Design the piece that hangs a gearmotor under the flat 4 mm base of a toy-sized robot car. Take the base's underside as datum.

Two M3×8 screws come down through the base, 8.5 mm apart fore and aft. The gearmotor's flat side stands upright, 2.5 mm outboard of that screw line. It has two M3 bolt holes, one above the other, 3.5 and 21 mm below the datum, midway between the screws. The bolts are 30 mm long, pass through 18.6 mm of gearbox and end in lock nuts 4 mm high on your part's far side.

When someone leans on the car, the wheel pushes up with 29 N, 36 mm outboard of the screw line. The joint also sets how upright the wheel stands. Yearly need: 20,000.

The screws enter one end and the bolts cross through the side, so a plain block does the job. I saw it from 14 × 5 mm aluminium flat bar, 24 mm long. Only the top end is faced, because it sets the wheel upright.

The top has two M3 threads, 6 mm deep for the 4 mm of screw that arrives. They leave 1 mm of metal on each side of the 5 mm thickness. The upper 3.2 mm cross hole passes between them with 1.15 mm to spare on each side.

That is also the weakest section. The moment is 29 × 36 = 1,044 N·mm and the section modulus about 42 mm³, which gives 25 MPa, far below this alloy's yield. The bolts have 7.4 mm left for the block, so 5 mm lets the nut engage fully.

The part in OpenSCAD (millimetres):

```openscad
// Motor block. Hangs from z = 0, the face that meets the base.

$fn = 96;

M3 = 3;
M3_CLEAR = 3.2;
M3_TAP_DRILL = 2.5;
BOLT_PITCH = 17.5;
BLOCK_W = 14;
BLOCK_T = 5;
BLOCK_H = 24;
BLOCK_EDGE = 3.5;  // the upper nut clears the base at any angle
BLOCK_PITCH = 8.5;
BLOCK_THREAD = 6;

eps = 0.01;

module hole(d, depth) {
    translate([0, 0, -depth])
        cylinder(d = d, h = depth + eps);
}

module block() {
    difference() {
        translate([-BLOCK_W / 2, -BLOCK_T / 2, -BLOCK_H])
            cube([BLOCK_W, BLOCK_T, BLOCK_H]);

        for (z = [-BLOCK_EDGE, -BLOCK_EDGE - BOLT_PITCH])
            translate([0, 0, z])
                rotate([90, 0, 0])
                    cylinder(d = M3_CLEAR, h = 2 * BLOCK_T, center = true);

        for (x = [-BLOCK_PITCH / 2, BLOCK_PITCH / 2])
            translate([x, 0, 0]) {
                hole(M3, BLOCK_THREAD);
                hole(M3_TAP_DRILL, BLOCK_THREAD + 1.5);
            }
    }
}

block();
```
